The lower half of the band that encloses a 12.1 inch touch screen on a pallet truck's mast.

- Datum: the middle of the housing's back face, which lies on the mast.
- Back plate: 330.2 wide, 264.2 high, 3 thick, corners R18.1; the wall closes round its lower half.
- The upper half of the band meets this one at mid-height, on both sides.
- The screen's frame lies on the front edge. That plane passes 84 in front of the datum and leans back 7°, so that it comes forward toward the bottom.
- Four small tabs for the frame's screws sit inside the band's corners, two of them in this half.
- Load: a finger's push, and now and then a knock from a passer-by.
- At hand and eye level, so no sharp edges; indoors. 300 a year.

A closed band is awkward to form in one piece and take off the tool, so it is made in two halves, and this is the lower U. I cut it by laser from 1.9 mm S235, thick enough to weld to the back plate without burning through.

It is 334 wide outside and 134 high, so it fits straight round the back plate. Both corners are rolled to R20 outside, which suits the plate's R18.1.

The slanting front edge is cut in the flat blank: the wall is 84 deep at its upper ends and 100.5 at the bottom. The screen so leans back by 7° with no wedge or bracket. The long edges are broken 0.3 mm by brushing, since people touch them. The two ends stay square for the weld to the upper half.

The model, in CadQuery:

```python
"""Lower screen wall. The brief's datum lies at (0, 150, 1432); the front faces -y, and z points up."""

from math import radians, tan
import cadquery as cq

T2 = 1.9
RIGHT = (1, 0, 0)
EDGE_BREAK = 0.3  # brushed on the cut edges of pieces too long to tumble
MAST_D = 50
MAST_Y = 175
SCREEN_W, SCREEN_H, SCREEN_Z, SCREEN_DEEP, SCREEN_TILT, SCREEN_CORNER = 334, 268, 1432, 84, 7, 20


def tand(angle):
    return tan(radians(angle))


MAST_FRONT = MAST_Y - MAST_D / 2
SCREEN_FACE = cq.Plane((0, MAST_FRONT - SCREEN_DEEP, SCREEN_Z), RIGHT, (0, -1, tand(SCREEN_TILT)))

half_w = SCREEN_W / 2
bottom = SCREEN_Z - SCREEN_H / 2
inner_corner = SCREEN_CORNER - T2

# the bent sheet, seen from the front
wall = (
    cq.Workplane("XZ", origin=(0, MAST_FRONT, 0))
    .moveTo(-half_w, SCREEN_Z)
    .lineTo(-half_w, bottom + SCREEN_CORNER)
    .tangentArcPoint((SCREEN_CORNER, -SCREEN_CORNER))
    .lineTo(half_w - SCREEN_CORNER, bottom)
    .tangentArcPoint((SCREEN_CORNER, SCREEN_CORNER))
    .lineTo(half_w, SCREEN_Z)
    .lineTo(half_w - T2, SCREEN_Z)
    .lineTo(half_w - T2, bottom + SCREEN_CORNER)
    .tangentArcPoint((-inner_corner, -inner_corner))
    .lineTo(-half_w + SCREEN_CORNER, bottom + T2)
    .tangentArcPoint((-inner_corner, inner_corner))
    .lineTo(-half_w + T2, SCREEN_Z)
    .close()
    .extrude(2 * SCREEN_DEEP)
)

# the front is cut to the tilt of the screen
wall = wall.cut(cq.Workplane(SCREEN_FACE).rect(2 * SCREEN_W, 4 * SCREEN_H).extrude(3 * SCREEN_DEEP))

wall = wall.faces("<Y or >Y").edges("not >Z").chamfer(EDGE_BREAK)  # its ends are welded

result = wall
```
